This part holds the glass of a vacuum chamber's window in its steel frame, and comes out from the front when the glass is renewed.

- The frame has an M124 x 1.5 internal thread, with 6.5 mm of full thread from its front face, then a relief.
- A plastic washer, 110 mm inside and 117 mm outside, lies on the glass. Its front face is 7 mm below the frame's front face when the glass is home.
- Screwing in must press the glass down until it squeezes a 4 mm O-ring by 1 mm. After that, vacuum holds the glass.
- Nothing should stand out beyond the frame, or narrow the view to less than the washer does.
- The thread is fine and wide, so it must start easily.
- It is turned by hand with a peg spanner.

One per chamber, 100 a year.

A threaded ring presses evenly all round the glass, which separate clips would not. It is 7 mm long, so it ends flush with the frame just as the glass lands. The bore is 110 mm like the washer's, with a 2 mm bevel in front that opens the view to the side.

For the spanner, six notches are milled into the front face, 4 mm wide and 2.5 mm deep. They run out to a radius of 60 mm and stop short of the thread, which so stays whole. Nothing stands proud.

A large fine thread crosses easily, so the inner end has a 1.2 mm lead-in chamfer.

I turn it from mild steel tube, since solid bar of this size would nearly all become chips. The front is powder-coated and the thread masked.

CAD program (build123d, mm):

```python
"""Retainer."""

from build123d import *

RETAINER_BORE = 110
RETAINER_BEVEL = 2
RETAINER_D = 124
RETAINER_LENGTH = 7
NOTCHES, NOTCH_WIDTH, NOTCH_DEPTH, NOTCH_END = 6, 4, 2.5, 58  # for a peg spanner
THREAD_LEAD = 1.2
DOWN = (Align.CENTER, Align.CENTER, Align.MAX)

with BuildPart() as retainer:
    Cylinder(RETAINER_D / 2, RETAINER_LENGTH, align=DOWN)
    chamfer(retainer.edges().sort_by(Axis.Z)[0], THREAD_LEAD)
    CounterSinkHole(RETAINER_BORE / 2, RETAINER_BORE / 2 + RETAINER_BEVEL, counter_sink_angle=90)
    with BuildSketch():
        with PolarLocations(RETAINER_BORE / 2, NOTCHES):
            SlotCenterToCenter(2 * NOTCH_END - RETAINER_BORE, NOTCH_WIDTH)
    extrude(amount=-NOTCH_DEPTH, mode=Mode.SUBTRACT)

result = retainer.part
```
